This arm swings a screen up and down on a 12 mm cross pin, which is the datum. The pin's bearing blocks leave 58 mm between their feet, and the turntable lies 19 mm below it. At 33 degrees of lift, a 3 mm heel plate welded to the tail must lie flat on a buffer 36 mm behind the pin and 12 mm below it. Guide wheels 52 mm apart receive the lowered arm. Underneath, a locating blade takes M4 screws at 152 and 200 mm and 3 mm pins at 166 and 186 mm; a clamp bracket takes M8 through bolts at 222 and 248 mm, and its bend starts at 265 mm. Against the buffer, springs hold an empty head with 19 Nm; let go, it arrives with 10 J. 4,000 a year.

The guide wheels settle the width: 50 mm leaves 1 mm a side. A height of 30 mm clears the turntable by 4 mm when the arm is level. Stock S235 tube, 50 x 30 x 4 mm, has both sizes, and its wall is thick enough to tap M4 for the blade's screws.

The tail is mitred at 33 degrees, on a plane 9 mm from the pin. With the arm raised that cut is level, so the 3 mm heel plate meets the buffer flat. The mitre also removes the lower wall under the pin, which makes this the weakest section. Resting on the stop, it sees about 25 MPa. The 10 J blow is far harsher and has to be tested.

The front end is square, at 264 mm. The tube is sawn and drilled, then welded to pin and plates before coating, with its seats masked.

CAD program (CadQuery, mm):

```python
"""Print arm."""

import math
import cadquery as cq

CLEAR = 9  # hole for M8
LIFT = 33
PIN_D = 12
HEAD_W, HEAD_H, HEAD_WALL, HEAD_R, HEAD_L = 50, 30, 4, 6, 264
TAIL_DROP = 9
BLADE_X = 176
BLADE_SCREWS = (-24, 24)
BLADE_PINS = (-10, 10)
BLADE_PIN_D = 3
BRACKET_BOLTS = (222, 248)


def sin(degrees):
    return math.sin(math.radians(degrees))


def cos(degrees):
    return math.cos(math.radians(degrees))


def rounded_bar(width, height, radius):
    return (
        cq.Workplane("YZ", origin=(HEAD_L, 0, 0))
        .rect(width, height)
        .extrude(-HEAD_L - 2 * HEAD_H)
        .edges("|X")
        .fillet(radius)
    )


arm = rounded_bar(HEAD_W, HEAD_H, HEAD_R).cut(
    rounded_bar(HEAD_W - 2 * HEAD_WALL, HEAD_H - 2 * HEAD_WALL, HEAD_R - HEAD_WALL)
)

# sloping tail end
tail_plane = cq.Plane(
    origin=(0, 0, 0), xDir=(cos(LIFT), 0, -sin(LIFT)), normal=(sin(LIFT), 0, cos(LIFT))
)
arm = arm.cut(
    cq.Workplane(tail_plane)
    .workplane(offset=-TAIL_DROP)
    .rect(4 * HEAD_W, 2 * HEAD_W)
    .extrude(-2 * HEAD_W)
)

# pivot pin
arm = arm.cut(cq.Workplane("XZ").circle(PIN_D / 2).extrude(HEAD_W, both=True))

# bracket bolts
arm = arm.cut(
    cq.Workplane("XY")
    .pushPoints([(x, 0) for x in BRACKET_BOLTS])
    .circle(CLEAR / 2)
    .extrude(HEAD_H, both=True)
)

# blade screws and pins, through the lower wall only
for d, places in ((4, BLADE_SCREWS), (BLADE_PIN_D, BLADE_PINS)):
    arm = arm.cut(
        cq.Workplane("XY", origin=(BLADE_X, 0, -HEAD_H / 2))
        .pushPoints([(x, 0) for x in places])
        .circle(d / 2)
        .extrude(HEAD_WALL)
    )

result = arm
```
